Behind the filter of a nitrogen oven, a shallow box spreads the blower's gas over the filter's whole face. This part is that box without its front. Datum: the chamber's axis, with y 0 at the rear of the filter's seat plate; y rearward, z up, mm.

- The seat plate, 498 wide, is welded on in front.
- Duct walls at x ±250, floor at z -315, roof at z 315. It goes in from the front.
- The blower's throat, 400 x 88 inside, is welded on at y 60, centred at z 246.
- Four studs with M6 threads end at y 60: x ±185, z -241 and 159.
- A strip hangs 10 from the roof behind y 60; the box must lap it.
- 0.25 m³/s at 350 °C; up to 1000 Pa inside. The filter itself drops a few hundred pascals.
- No coating that sheds. 120 a year.

Even flow needs a low speed behind the filter. Most of the gas turns down through a section of about 496 x 59 mm, at no more than 0.25 / 0.029 = 8.6 m/s. Its dynamic pressure is then only about 20 Pa, small against the filter's own drop, so the 60 mm depth is enough.

The box is one tray, 498 x 626 mm, folded from 1 mm stainless 304 and welded at the corners. It has 1 mm of room at each duct wall and 2 mm at floor and roof, so it slides in. The flat of its rear face still laps the roof strip by 6 mm.

At 1000 Pa the rear face, less the throat's opening, takes 277 N rearward. The filter and its seat plate take 312 N the other way, and the box's walls tie the two together, so the gas pulls the box forward with only 35 N. This pull acts at the throat, above all four M6 screws: the upper two take 35 x 487 / 400 = 43 N, or 21 N each, and the lower two none. All four holes are 7.5 mm, to allow for scatter in the studs. The throat opening is cut to the throat's inside size, so no edge stands in the flow.

The model, in build123d:

```python
"""Plenum. Its origin is on the chamber's axis at the outside of the rear face, the brief's y 60.
Here y is up and z rearward; x is turned round, but the box is symmetrical.
SEAT_Y, PLENUM_Y and the heights of chamber, throat and studs count from the oven's front and floor."""

from build123d import *

HEIGHT = 1605
SKIN = 1
PLATE_T = 3  # the filter's seat plate
LINER_H = 630
CHAMBER_Z = 1120
WORK_W = 500
INSERT_GAP = 2
SEAT_Y = 763
PLENUM_Y = 826
THROAT_W, THROAT_H, THROAT_Z = 400, 88, 1366  # from the scroll into the plenum
STAYS = [(x, z) for x in (-185, 185) for z in (879, 1279)]  # carry scroll, coil and plenum
BACK = (0, 1, 0)
SIDES = (-1, 1)
CUT = Mode.SUBTRACT


def folded(plane, path, t=SKIN):
    """The section of a sheet that is bent at each corner of path; the metal lies to the right of it."""
    face_side = [Vector(*p) for p in path]
    ways = [(b - a).normalized() for a, b in zip(face_side, face_side[1:])]
    right = [Vector(w.Y, -w.X) for w in ways]
    far_side = [p + (a + b) * (t / (1 + a.dot(b))) for p, a, b in zip(face_side, [right[0], *right], [*right, right[-1]])]
    with BuildSketch(plane) as section:
        Polygon(*[(p.X, p.Y) for p in far_side + face_side[::-1]], align=None)
        for k in range(1, len(path) - 1):
            inner, outer = (far_side[k], face_side[k]) if ways[k - 1].cross(ways[k]).Z < 0 else (face_side[k], far_side[k])
            fillet(section.vertices().sort_by_distance(inner)[0], t)
            fillet(section.vertices().sort_by_distance(outer)[0], 2 * t)
    return section.sketch


def pan(width, path, t=SKIN, cheek=None):
    """A sheet with its outer face on z = 0, folded toward -z along path (y, z), and with a cheek folded down at each side.
    The cheeks fill the path unless their outline is given; the corners are open, for an outside weld."""
    bend, half = 2 * t, width / 2
    first = [z for _, z in path].index(0)
    low, high = path[first][0] + bend * (first > 0), path[first + 1][0] - bend
    upper = Vector(*path[first + 1])
    slope = (Vector(*path[first + 2]) - upper).normalized()
    inner, outer = [upper + slope * bend + Vector(-slope.Y, slope.X) * out for out in (-bend, t)]
    with BuildPart() as sheet:
        extrude(folded(Plane.YZ, path, t), half - t - 0.2, both=True)
        with BuildSketch(Plane.YZ.offset(-half), Plane.YZ.offset(half)):
            Polygon((low - 2 * bend, t), (low - 2 * bend, -bend), (low, -bend), (inner.X, inner.Y), (outer.X, outer.Y), (outer.X, t), align=None)
        extrude(amount=bend, both=True, mode=CUT)  # corner reliefs, filled by the weld
        for s in SIDES:
            turn = [(s * (half - bend - 1), 0), (s * half, 0), (s * half, -bend - 1)][::s]
            extrude(folded(Plane.XZ.offset(-low), turn, t), high - low, dir=BACK)
            with BuildSketch(Plane.YZ.offset(s * (half - t / 2))) as side:
                Polygon(*(cheek or path)[::-1], align=None)
                for corner in [p for p in path[1:-1] if p[1] < 0]:
                    fillet(side.vertices().sort_by_distance((*corner, 0))[0], bend)
                Rectangle(4 * HEIGHT, 2 * bend, mode=CUT)
            extrude(amount=t / 2, both=True)
    return sheet.part


def tray(width, height, depth, t=SKIN):
    return pan(width, [(-height / 2, -depth), (-height / 2, 0), (height / 2, 0), (height / 2, -depth)], t)


INSERT_W, INSERT_H = WORK_W - INSERT_GAP, LINER_H - 2 * INSERT_GAP


def throat_and_stays():
    with BuildSketch() as openings:
        with Locations((0, THROAT_Z - CHAMBER_Z)):
            RectangleRounded(THROAT_W, THROAT_H, SKIN)
        with Locations(*[(x, z - CHAMBER_Z) for x, z in STAYS]):
            Circle(3.75)
    return openings.sketch


with BuildPart() as plenum:
    add(tray(INSERT_W, INSERT_H, PLENUM_Y - SEAT_Y - PLATE_T))
    extrude(throat_and_stays(), -SKIN, mode=CUT)

result = plenum.part
```
